A vacuum pump's rating plate needs a flat seat on its round body. Heights are from a line 1 mm under the plate's lower edge, radii from the body's axis.

- Plate: 158 × 104, 1 thick, centred at height 53. Four 3 mm rivets at 72 either side and 45 above and below its centre.
- Body: steel shell, outside radius 325, bare up to height 85. It can reach about 230 °C there.
- From 85 to 107 a water-cooled steel channel runs round the shell, with its outer face at radius 335.
- Both may be welded to. The plate should not lie on the hot shell.
- An oil filler nut stands in front, from radius 364 outwards; leave it 20 mm clear.
- Indoors, 60 a year.

The plate needs a flat face just outside the cooled channel and a second support lower down, where the shell lies 10 mm further in. One folded strip of 2 mm S235 does both, laser cut with its rivet holes and bent once.

The upright leaf is 160 wide and its back touches the channel at radius 335. It ends at height 106, so the middle of its top edge can be welded to the channel. At the bottom a foot turns inwards, cut to the shell's 325 radius for a weld. The foot's top lies 3 below the plate's edge, which leaves the bend clear of the plate.

The leaf stands 10 mm off the hot shell at the centre line, with air behind it. Its front is at radius 337, so plate and rivets stay well clear of the filler nut. The four holes are 3.2 for 3 mm rivets.

CAD program (build123d, mm):

```python
"""Plate holder."""

from build123d import *

SHELL_R = 325
CHANNEL_W = 10
COIL_OUT = SHELL_R + CHANNEL_W
LABEL_W = 160
LABEL_H = 106
HOLDER_T, HOLDER_TOE, RIVET_IN, RIVET_HOLE = 2, 316, 8, 3.2
LOW = (Align.CENTER, Align.CENTER, Align.MIN)
CUT = Mode.SUBTRACT


def radial(angle, r, z, side=0):
    """A place whose z points outward and whose x points down."""
    return Rot(Z=angle) * Pos(r, side, z) * Rot(Y=90)


RIVETS = [(y * (LABEL_W / 2 - RIVET_IN), z * (LABEL_H / 2 - RIVET_IN)) for y in (-1, 1) for z in (-1, 1)]


def rod(d, z0, z1, mode=Mode.ADD):
    with Locations((0, 0, z0)):
        Cylinder(d / 2, z1 - z0, align=LOW, mode=mode)


with BuildPart() as p:
    with BuildSketch(Plane.XZ):
        with BuildLine():
            x, z = COIL_OUT + HOLDER_T / 2, -1.5 * HOLDER_T
            FilletPolyline((x, LABEL_H), (x, z), (HOLDER_TOE, z), radius=1.5 * HOLDER_T)
        trace(line_width=HOLDER_T)
    extrude(amount=LABEL_W / 2, both=True)
    rod(2 * SHELL_R, -10, 0, CUT)
    with Locations(*[radial(0, COIL_OUT, LABEL_H / 2 + z, y) for y, z in RIVETS]):
        rod(RIVET_HOLE, 0, HOLDER_T, CUT)

result = p.part
```
